A steel stop collar on an air cylinder's rod strikes the cylinder's nose at the end of a shortened stroke. Something between them must soften the blow. The collar's front face is the datum.

1. The collar's face is a flat ring from 15 to 19.2 mm in diameter.
2. Behind it is a recess, 14 mm in diameter and 5 mm deep, with a 14.9 mm groove from 2 to 4.2 mm deep.
3. The nose's end is a flat ring from 10.8 to 18 mm in diameter. At contact it stands 5 mm in front of the datum.
4. A 7.98 mm rod passes through the middle and must not be touched.
5. The steady load is 264 N. The moving mass is up to 1 kg at 500 mm/s.
6. It must hold without glue and be changed by hand.
7. Conditions are 0 to 60 °C with damp wiping. Plan for 5,000 a year.

Repeated blows and a snap fit both call for a tough elastomer, so the buffer is injection moulded in TPU.

A flange 5 mm thick fills the gap between collar and nose. It bears on about 113 mm² of the collar's face, so 264 N gives 2.3 MPa. On the nose it has 163 mm² and 1.6 MPa.

A 14 mm plug, 4 mm long, enters the recess and leaves 1 mm free behind it, so the flange carries the load. The plug's bead is 14.7 mm. It squeezes by 0.7 mm through the 14 mm bore and opens out in the groove. The plug's end is chamfered to start it.

The bore narrows from 10.5 mm at the front to about 10.15 mm, which leaves at least 1 mm round the rod. Once the core pin has left the bore, the plug can give inward and the small bead strips from the mould. The flange has 1° of draft, and the gate is at the rim.

CAD program (build123d, mm):

```python
"""Stop buffer."""

from math import radians, tan
from build123d import *

EDGE = 0.3  # broken edges
COLLAR_D = 19.8
COLLAR_BORE = 10.5
BUFFER_T = 5
PLUG_D, PLUG_L, BEAD_D, BEAD_Z = 14, 4, 14.7, 2  # the buffer's snap
DRAFT = tan(radians(1))


def turned(outline, mode=Mode.ADD, plane=Plane.XY):
    """Revolves an outline of (diameter, z) about the plane's normal."""
    with BuildSketch(Plane(plane.origin, plane.x_dir, -plane.y_dir), mode=Mode.PRIVATE) as half:
        Polygon(*[(d / 2, z) for d, z in outline], align=None)
    revolve(half.sketch, Axis(plane.origin, plane.z_dir), mode=mode)


lean = 2 * DRAFT * BUFFER_T
with BuildPart() as buffer:
    turned([(COLLAR_BORE, -BUFFER_T), (COLLAR_D - lean - 2 * EDGE, -BUFFER_T), (COLLAR_D - lean, EDGE - BUFFER_T),
            (COLLAR_D, 0), (PLUG_D, 0), (PLUG_D, BEAD_Z), (BEAD_D, BEAD_Z + EDGE), (BEAD_D, BEAD_Z + 2 * EDGE),
            (PLUG_D - 2 * EDGE, PLUG_L), (COLLAR_BORE - 2 * lean, PLUG_L)])

result = buffer.part
```
